This part carries the sprung arm of a floor robot's left drive wheel and keeps grit from the electronics; 60,000 a year. From the robot's centre (x left, y rearward, z above the floor) it stands on seats at (111, 49), (133, 49) and (145.4, -41), z 26, inside a rim of radius 155; the 66 x 17 mm wheel is centred at (118, 7.5, 33) and pushes up with 10 N. The arm enters from below and pivots at y -47.4, z 37, on a 3 mm pin outboard and its motor sleeve, of 13.7 mm radius at x 106, where the wheel cover, fitted last from below, has a saddle under it; its gear case, x 127.2 to 139.4, radius 15 round the axle, must stop at running height and after 21.7° of drop, when its 8 mm wide horn, its tip gone from y -51.6 to -42.5 at z 60.6, presses a microswitch (holes 6.5 mm apart); a spring, 80.6 mm inside its hooks when running, pulls it rearward with 8 N along x 137.2.

Bearings, stops, spring post and switch seat must keep their places to each other, so I put them in one ABS moulding, a box with 1.8 mm walls, open below. An arch over the wheel leaves 2 mm round the tread.

The inner wall has a slot of 13.9 mm radius, 0.2 mm more than the sleeve's, open downward, so the arm goes in with its motor fitted. The wheel's load presses the sleeve up against the closed end; when the robot is lifted, the cover's saddle holds it. Outboard, a boss thickens the wall to 3.5 mm, to grip the pin.

A rib hangs from the ceiling to z 48, right above the axle, and stops the gear case at running height. The horn passes through a slot in the ceiling, whose rear end stops the drop. The switch sits just behind it. The spring hooks on a 4.4 mm post with a lip.

The front outer corner would lie 155.8 mm from the centre, beyond the rim. A square cut there would break into the box and leave a slit 2.4 mm wide and 28 mm high, which lets grit through, so the corner is rounded to 154.4 mm from the robot's centre, which clears the rim and leaves 1 mm of wall. The horn's slot, 11.2 x 16.5 mm, also gapes round the 4.2 x 8 mm horn: a cover of 1 mm felt, slit lengthwise for the horn, is glued on top once the arm is in. Tape closes the 2 mm hole behind the spring post. The sleeve's slot gapes too, up to 6 mm wide on each side of the round sleeve between z 26 and 37: a collar of the same felt, cut to fit close round the motor and slit so that it passes the wider board behind it, is glued over it on the inner wall. Forward of the wheel, the front wall from x 128, where the cover's own wall ends, and the outer wall back to y -31.6 would stop 4 to 11 mm above the sloping floor if they ended at z 26; there they go on down to 0.3 mm from it, with a step up at x 133.8 for the chassis's ledge round the cover. Under the inner wall, the cover's wall ends at y -36 and leaves a gap 4 mm wide before the chassis's wall: the cover's designer is asked to carry it back to y -31. Three ears, 3.4 mm thick, take the screws.

The model, in build123d:

```python
"""Left wheel housing."""

from itertools import accumulate
from math import asin, atan2, cos, degrees, dist, radians, sin, tan
from build123d import *

WALL, THIN, DRAFT, STEEP = 2, 1.5, 0.5, 1  # walls; draft of deep and of low walls
LEAD_IN, GAP, LAND = 0.3, 0.3, 2.8
PIN_GRIP = 0.04
CLEAR = 3
SMALL_BOSS_D = 4.6
PIVOT_PIN = 3
TOP = 80
UNDER, CREASE_Y, CREASE_R, BEVEL = 10, 3.5, 137.5, 24  # the robot's flat underside ends in a cone
SWITCH, SWITCH_PEGS, SWITCH_PEG_Y = (12.8, 6.5, 5.8), 6.5, 4.6  # subminiature microswitch
OVERTRAVEL = 0.7
SWITCH_HOLE, SWITCH_PILOT = 2.2, 1.55
WHEEL_TRAIN = [(0.5, 12, 30), (0.5, 14, 36), (0.6, 12, 40), (0.7, 12, 35)]  # module, pinion, wheel: 62.5 to 1
WHEEL_Y = 7.5
WHEEL_D = 66
WHEEL_Z = WHEEL_D / 2
ARM_X = 127.2
PIVOT_Z = 37
DROP = 20
ARM_PINS = list(accumulate(m * (a + b) / 2 for m, a, b in WHEEL_TRAIN))
ARM_L = ARM_PINS[-1]
ARM_LOBES = [(0, 14.2), (ARM_PINS[1], 12), (ARM_PINS[2], 14.6), (ARM_L, 15)]
ARM_TILT = degrees(asin((PIVOT_Z - WHEEL_Z) / ARM_L))
ARM_SWING = degrees(asin((PIVOT_Z - WHEEL_Z + DROP) / ARM_L)) - ARM_TILT
PIVOT_Y = WHEEL_Y - ARM_L * cos(radians(ARM_TILT))
SLEEVE_R = 13.9
HORN_L = 24
HORN_W = 8
HORN_LEAN = 10
HORN_TIP = (PIVOT_Y - HORN_L * sin(radians(HORN_LEAN)), PIVOT_Z + HORN_L * cos(radians(HORN_LEAN)))
HOUSING, HOUSING_FOOT, HOUSING_TOP, HOUSING_WALL, HOUSING_EAR = (105.3, 141.9, -64.3, 44.8), 26, 56, 1.8, 3.4
HOOD_X = ARM_X + 3.4  # the arch clears the tyre with the arm and the wheel at the end of their play
HOUSING_SCREWS, SPRING_POST, SPRING_PEG = [(111, 49), (133, 49), (145.4, -41)], (137.2, 24.6), 4.4
DROP_SWITCH = (127, PIVOT_Y + HORN_L * sin(radians(ARM_SWING - HORN_LEAN)) + HORN_W / 2 + OVERTRAVEL)  # pressed at the end of the drop
LIP, LIP_W = 1.1, 1.6  # keeps the spring's hook on its peg
CORNER_R = 154.4  # from the robot's centre; clears the rim and leaves 1 mm of wall
SKIRT_XS, SKIRT_END = (128.3, 133.8), -31.6  # from the cover's wall, with a step at the ledge round the cover, to the chassis's wall
CUT = Mode.SUBTRACT


def bearing(a, b):
    return degrees(atan2(b[1] - a[1], b[0] - a[0]))


def rect(x0, x1, y0, y1, r=0):
    with BuildSketch() as sketch:
        with Locations(((x0 + x1) / 2, (y0 + y1) / 2)):
            Rectangle(abs(x1 - x0), abs(y1 - y0))
        if r:
            fillet(sketch.vertices(), r)
    return sketch.sketch


def pads(points, w, h, r=0):
    return Sketch() + [rect(x - w / 2, x + w / 2, y - h / 2, y + h / 2, r) for x, y in points]


def discs(points, d):
    with BuildSketch() as sketch:
        with Locations(*points):
            Circle(d / 2)
    return sketch.sketch


def disc(d, x=0, y=0):
    return discs([(x, y)], d)


def poly(points, r=0):
    if sum(a[0] * b[1] - a[1] * b[0] for a, b in zip(points, [*points[1:], points[0]])) < 0:
        points = points[::-1]
    with BuildSketch() as sketch:
        Polygon(*points, align=None)
        if r:
            fillet(sketch.vertices(), r)
    return sketch.sketch


def bar(a, b, w):
    """A slot of this width, with its round ends about a and b."""
    with BuildSketch() as sketch:
        with Locations(((a[0] + b[0]) / 2, (a[1] + b[1]) / 2)):
            SlotCenterToCenter(dist(a, b), w, rotation=bearing(a, b))
    return sketch.sketch


def prism(sketch, z0, z1, slope=DRAFT, plane=Plane.XY):
    """The sketch extruded from z0 to z1, and narrowing toward z1 by the draft."""
    solids = []
    for face in sketch.faces():
        solid = Solid.extrude(Pos(0, 0, z0) * face, (0, 0, z1 - z0))
        if slope:
            sides = [side for side in solid.faces() if abs(side.center().Z - (z0 + z1) / 2) < abs(z1 - z0) / 4]
            solid = solid.draft(sides, Plane((0, 0, z0), z_dir=(0, 0, z1 - z0)), slope)
        solids.append(plane.location * solid)
    return Part(solids)


def pull(sketch, z0, z1, mode=Mode.ADD, slope=DRAFT, plane=Plane.XY):
    """Feature: a drafted extrusion."""
    add(prism(sketch, z0, z1, slope, plane), mode=mode)


def straight(sketch, z0, z1, mode=Mode.ADD, plane=Plane.XY):
    """Feature: an extrusion without draft, for seats, slots and low walls."""
    extrude((plane.offset(z0).location * sketch).faces(), amount=abs(z1 - z0), dir=plane.z_dir * (1 if z1 > z0 else -1), mode=mode)


def turned(profile, x=0, y=0):
    """A profile of (radius, z), as points or a sketch, revolved about the upright through x, y."""
    section = poly(profile) if isinstance(profile, list) else profile
    return Pos(x, y) * Solid.revolve((Plane.XZ.location * section).face(), 360, Axis.Z)


def holes(points, d, mouth, end, plane=Plane.XY):
    """Feature: cored holes with a lead-in at the mouth; deep ones taper."""
    way, depth = (1 if end > mouth else -1), abs(end - mouth)
    tip = d / 2 - (depth * tan(radians(DRAFT)) if depth > 9 else 0)
    profile = [(0, mouth), (d / 2 + LEAD_IN, mouth), (d / 2, mouth + way * LEAD_IN), (tip, end), (0, end)]
    add([plane.location * turned(profile, x, y) for x, y in points], mode=CUT)


def seats(points, d, mouth, end):
    """Feature: bores with a lead-in, that narrow by the draft to a straight land at their end."""
    way = 1 if end > mouth else -1
    wide = d / 2 + (abs(end - mouth) - LAND) * tan(radians(STEEP))
    profile = [(0, mouth), (wide + LEAD_IN, mouth), (wide, mouth + way * LEAD_IN), (d / 2, end - way * LAND), (d / 2, end), (0, end)]
    add([turned(profile, x, y) for x, y in points], mode=CUT)


def switch_pegs(x, y, way):
    """The peg and the screw of a microswitch whose front lies at y and whose back is toward way."""
    return [(x + side * SWITCH_PEGS / 2, y + way * SWITCH_PEG_Y) for side in (-1, 1)]


def hood(by):
    """The wheel's arch, set in by so much."""
    x0, _, y0, y1 = HOUSING
    return prism(disc(WHEEL_D + 7.6 - 2 * by, WHEEL_Y, WHEEL_Z), 100, 135, 0, Plane.YZ) & prism(rect(x0 + by, HOOD_X - by, y0 + by, y1 - by), HOUSING_FOOT, TOP)


def rim_relief():
    """What the front outer corner loses to its rounding."""
    _, x1, y0, _ = HOUSING
    return prism(rect(x1 - 5, x1 + 5, y0 - 5, y0 + 5), HOUSING_FOOT, HOUSING_TOP, 0) - prism(disc(2 * CORNER_R), HOUSING_FOOT, HOUSING_TOP)


def floor(t):
    """All that lies less than t above the robot's underside."""
    r, z = CREASE_R - t * tan(radians(BEVEL / 2)), UNDER + t
    return turned([(0, 0), (r + 25, 0), (r + 25, z + 25 * tan(radians(BEVEL))), (r, z), (0, z)], 0, CREASE_Y)


def skirt():
    """The front and outer walls below the foot, down to a gap above the wheel cover and the ledge round it."""
    _, x1, y0, _ = HOUSING
    (start, step), t = SKIRT_XS, HOUSING_WALL
    walls = poly([(start, y0), (x1, y0), (x1, SKIRT_END), (x1 - t, SKIRT_END), (x1 - t, y0 + t), (start, y0 + t)])
    ledge = prism(rect(step, x1 + 5, y0 - 5, SKIRT_END + 5), 0, HOUSING_FOOT, 0) & floor(2 * WALL + GAP)
    return (prism(walls, HOUSING_FOOT, UNDER) & prism(disc(2 * CORNER_R), HOUSING_FOOT, UNDER)) - floor(WALL + GAP) - ledge


POST_LIP = HORN_TIP[1] + 1.5


def post_window():
    """The way for the steel that forms the underside of the post's lip; tape closes it."""
    x, y = SPRING_POST[0], SPRING_POST[1] + SPRING_PEG / 2
    return prism(rect(x - LIP_W / 2 - 0.25, x + LIP_W / 2 + 0.25, y - 0.6, y + LIP + 0.25), HOUSING_TOP - WALL - 1, POST_LIP, STEEP)


def sleeve_slot():
    flare = [(PIVOT_Y + side * (SLEEVE_R + k), z) for side, k, z in ((-1, 0, PIVOT_Z), (-1, 0.3, HOUSING_FOOT), (1, 0.3, HOUSING_FOOT), (1, 0, PIVOT_Z))]
    return poly(flare) + (disc(2 * SLEEVE_R, PIVOT_Y, PIVOT_Z) & rect(-100, 0, PIVOT_Z, TOP))


x0, x1, y0, y1 = HOUSING
t, ceiling = HOUSING_WALL, HOUSING_TOP - WALL
lean = radians(ARM_SWING - HORN_LEAN)
slot_end = PIVOT_Y + (HOUSING_TOP - PIVOT_Z) * tan(lean) + HORN_W / 2 / cos(lean)
with BuildPart() as housing:
    pull(rect(*HOUSING), HOUSING_FOOT, HOUSING_TOP)
    add(hood(0))
    pull(Sketch() + [bar((x, y), (x, y - 4) if y > 0 else (x - 4, y), 6.6) for x, y in HOUSING_SCREWS], HOUSING_FOOT, HOUSING_FOOT + HOUSING_EAR)
    pull(disc(6.6, PIVOT_Y, PIVOT_Z), x1 - 1, x1 + 1.7, plane=Plane.YZ)
    pull(rect(x0 + t, x1 - t, y0 + t, y1 - t), HOUSING_FOOT, ceiling, CUT)
    add(hood(t), mode=CUT)
    add(rim_relief(), mode=CUT)
    add(skirt())
    # The arm's bearings and its two stops; felt covers both slots once the arm is in
    straight(sleeve_slot(), x0 - 1, x0 + t + 1, CUT, Plane.YZ)
    holes([(PIVOT_Y, PIVOT_Z)], PIVOT_PIN - PIN_GRIP, x1 + 1.7, x1 - 3, Plane.YZ)
    pull(rect(HOOD_X - 1.4, x1 - 1, WHEEL_Y - 0.9, WHEEL_Y + 0.9), ceiling, WHEEL_Z + ARM_LOBES[-1][1])
    straight(rect(ARM_X + THIN, x1 - t - 0.25, HORN_TIP[0] - HORN_W / 2 - GAP, slot_end), ceiling, HOUSING_TOP, CUT)
    # Spring post and seat of the drop switch
    pull(discs([SPRING_POST], SPRING_PEG), HOUSING_TOP, POST_LIP + LIP)
    straight(pads([(SPRING_POST[0], SPRING_POST[1] + SPRING_PEG / 2)], LIP_W, 2 * LIP), POST_LIP, POST_LIP + LIP)
    add(post_window(), mode=CUT)
    pegs, seat = switch_pegs(*DROP_SWITCH, 1), HORN_TIP[1] - SWITCH[2] / 2
    straight(discs(pegs, SMALL_BOSS_D), HOUSING_TOP, seat)
    straight(discs(pegs[:1], SWITCH_HOLE - 0.1), seat, seat + LAND)
    straight(discs(pegs[1:], SMALL_BOSS_D), ceiling, ceiling - 1)
    holes(pegs[1:], SWITCH_PILOT, seat, ceiling - 1)
    seats(HOUSING_SCREWS, CLEAR, HOUSING_FOOT + HOUSING_EAR, HOUSING_FOOT)

result = housing.part
```
